Wanted: the frame that carries a robot's 32 inch screen between its legs and a small screen on top. Work in the frame's own plane, x from its centre, z up from its lower ends, y rearward.

- Feet: plates with 9 mm holes at x ±234.5, y ±33, and a cable hole at x ±233.5.
- Two screen rails, 443 mm long, fit between the legs at z 302 and 702. Each end has two M5 screws, 20 mm apart, at y 15.5.
- The top bracket sits at z 1,026 with M4 screws at (±24, ±15.5). A cover hangs from below by M4 screws at (±60, 15.5).
- Six leads of up to 4 mm run inside: one leaves each leg at z 510. At the top, one goes up at x 0, two go up at x -48, on the robot's right, and one goes down through the underside at x 0. Plugs of just under 16 mm pass at the top, and of just under 18 mm at the legs.

Visitors push the top with 200 N fore and aft, up to 120 mm off centre. It is in full view, and 3,000 are built a year.

In full view, one seamless band beats legs joined to a top bar. I extrude 6063, bend it twice while soft, age it to T6 and powder coat it.

The section is a D, 98 mm deep and 26 mm wide, with its flat side outward. The depth faces the push: about 154 N m at the nearer foot gives under 15 MPa, so 2 mm walls suffice. The bends have a centre-line radius of 104 mm, four times the width, as our bender needs.

The profile carries its own fastenings. Two round ports, 66 mm apart on webs, are tapped M8 at the feet. Between them lies the cable channel. Pads thicken both broad walls to 5 mm at 15.5 mm either side of the middle, so the M5 and M4 screws find thread wherever a rail or bracket sits.

The legs stand exactly 443 mm apart, which leaves rails of 443 mm no clearance, and the powder coat takes a little more. So I ask the rails' designer to shorten them to 442 mm; their screws then draw up the half millimetre at each end.

All holes are drilled in a jig after bending: 18 mm in the legs and 16 mm at the top, but 20 mm at x -48, so that the plugs pass.

At x -48, a 16 mm hole would pass only the first of the two plugs. The second, just under 16 mm, must pass beside a lead of up to 4 mm, hence the 20 mm. The hole still clears the pads, which begin 11.5 mm from the middle, by 1.5 mm, so it needs a slit grommet of its own, for a 20 mm hole and with a lip of 1 mm; the one for the 16 mm holes would not hold.

The part in CadQuery (millimetres):

```python
"""Arch. Both uprights and the bow: one extrusion, bent twice. Here z = 0 lies 10 mm above the lower ends, so each z is 10 less than in the brief."""

import math
import cadquery as cq

SIDES = (1, -1)
ARCH_X, ARCH_DEEP, ARCH_THICK, ARCH_HIGH, BOW_R = 247.5, 98, 26, 1016, 117
ARCH_WALL, ARCH_PAD, ARCH_FLAT, UPRIGHT_FOOT = 2, 5, 56, -10
PORT_IN, PORT_APART = 13, 66
PAD_SCREW_Y, PAD_WIDE = 15.5, 8
LEAD_HOLE, LEAD_HOLE_Z = 18, 500  # an RJ45 plug passes before the slit grommet goes in
CHIN_SCREWS = [(60, PAD_SCREW_Y)]
BRACKET_SCREWS = [(24, -PAD_SCREW_Y), (24, PAD_SCREW_Y)]
BOW_HOLE, PAIR_HOLE = 16, 20  # one lead's plug passes; in the wider hole, a second one passes beside the first lead
BOW_HOLES = [(0, 0, BOW_HOLE), (-48, 0, PAIR_HOLE)]  # for the cables
DISPLAY_MIDDLE = 492
VESA = (200, 400)  # VESA 200 x 400, M6
RAIL_SCREW_PITCH = 20
UP, DOWN = (0, 0, 1), (0, 0, -1)
PITCH = {3: 0.5, 4: 0.7, 5: 0.8, 6: 1, 8: 1.25, 12: 1.75}


def both(points):
    """Each point, and its mirror image on the robot's other side."""
    return [(side * x, *rest) for side in SIDES for x, *rest in points if x or side > 0]


def drilled(at, along, d, depth, tap=0, tap_depth=0):
    """The metal that this hole takes away."""
    r = d / 2
    tip = r / math.tan(math.radians(59))
    mouth = [(tap / 2, -0.2), (tap / 2, tap_depth), (r, tap_depth)] if tap else [(r, -0.2)]
    tool = (
        cq.Workplane("XZ")
        .polyline([(0, -0.2), *mouth, (r, depth - tip), (0, depth)])
        .close()
        .revolve(360, (0, 0, 0), (0, 1, 0))
    )
    return tool.val().moved(cq.Plane(at, normal=along).location)


def tapped(at, along, size, deep, through=0):
    """A tapped hole: blind, or through a wall of that thickness."""
    pitch = PITCH[size]
    drill = math.ceil(round(size - pitch, 2) * 10) / 10
    return drilled(at, along, drill, deep + 3 * pitch + 0.3 * drill, size, deep + 2 * pitch * bool(through))


def arch_section():
    """D-shaped: the flat outer face at x = 0, the inner face toward -x."""
    half = [(0, ARCH_DEEP / 2), (-14, ARCH_DEEP / 2), (-ARCH_THICK, ARCH_FLAT / 2 + 5)]
    points = [*half, *[(x, -y) for x, y in reversed(half)]]
    return (
        cq.Sketch()
        .polygon([*points, points[0]])
        .vertices(">>X[1]").fillet(10).reset()
        .vertices("<X").fillet(14).reset()
        .vertices(">X").fillet(5).reset()
    )


def arch_profile():
    """A closed section: two M8 screw ports on webs, the cable channel between them, and two pads for threads on each of its walls."""
    ports = [(-PORT_IN, way * PORT_APART / 2) for way in SIDES]
    pad = cq.Sketch().rect(2 * ARCH_PAD, PAD_WIDE).vertices().fillet(1).reset()
    rooms = (
        arch_section()
        .wires().offset(-ARCH_WALL, mode="i").reset()
        .push([(x, way * PAD_SCREW_Y) for x in (0, -ARCH_THICK) for way in SIDES])
        .face(pad, mode="s")
        .reset()
        .push(ports)
        .circle(6.2, mode="s")
        .rect(40, ARCH_WALL, mode="s")
        .reset()
        .vertices()
        .filter(lambda v: abs(abs(v.Center().y) - PORT_APART / 2) < ARCH_WALL)
        .fillet(0.6)
        .reset()
    )
    return arch_section().face(rooms, mode="s").push(ports).circle(3.4, mode="s").reset()


RAIL_LEVELS = [DISPLAY_MIDDLE + way * VESA[1] / 2 for way in (-1, 1)]
RAIL_SCREWS = [z + way * RAIL_SCREW_PITCH / 2 for z in RAIL_LEVELS for way in (-1, 1)]
ARCH_INNER = ARCH_X - ARCH_THICK
ARCH_HOLES = [*[tapped((side * (ARCH_X - PORT_IN), way * PORT_APART / 2, UPRIGHT_FOOT), UP, 8, 22) for side in SIDES for way in SIDES],
              *[tapped((side * ARCH_INNER, PAD_SCREW_Y, z), (side, 0, 0), 5, ARCH_PAD, True) for side in SIDES for z in RAIL_SCREWS],
              *[drilled((side * ARCH_INNER, 0, LEAD_HOLE_Z), (side, 0, 0), LEAD_HOLE, ARCH_WALL + 7) for side in SIDES],
              *[drilled((x, y, ARCH_HIGH), DOWN, d, ARCH_WALL + 7) for x, y, d in BOW_HOLES],
              drilled((0, 0, ARCH_HIGH - ARCH_THICK), UP, BOW_HOLE, ARCH_WALL + 7),
              *[tapped((x, y, ARCH_HIGH), DOWN, 4, ARCH_PAD, True) for x, y in both(BRACKET_SCREWS)],
              *[tapped((x, y, ARCH_HIGH - ARCH_THICK), UP, 4, ARCH_PAD, True) for x, y in both(CHIN_SCREWS)]]

path = (
    cq.Workplane("XZ")
    .moveTo(ARCH_X, UPRIGHT_FOOT)
    .lineTo(ARCH_X, ARCH_HIGH - BOW_R)
    .tangentArcPoint((ARCH_X - BOW_R, ARCH_HIGH), relative=False)
    .lineTo(BOW_R - ARCH_X, ARCH_HIGH)
    .tangentArcPoint((-ARCH_X, ARCH_HIGH - BOW_R), relative=False)
    .lineTo(-ARCH_X, UPRIGHT_FOOT)
    .wire()
)
arch = (
    cq.Workplane("XY", origin=(ARCH_X, 0, UPRIGHT_FOOT))
    .placeSketch(arch_profile())
    .sweep(path)
    .cut(cq.Compound.makeCompound(ARCH_HOLES))
)

result = arch
```
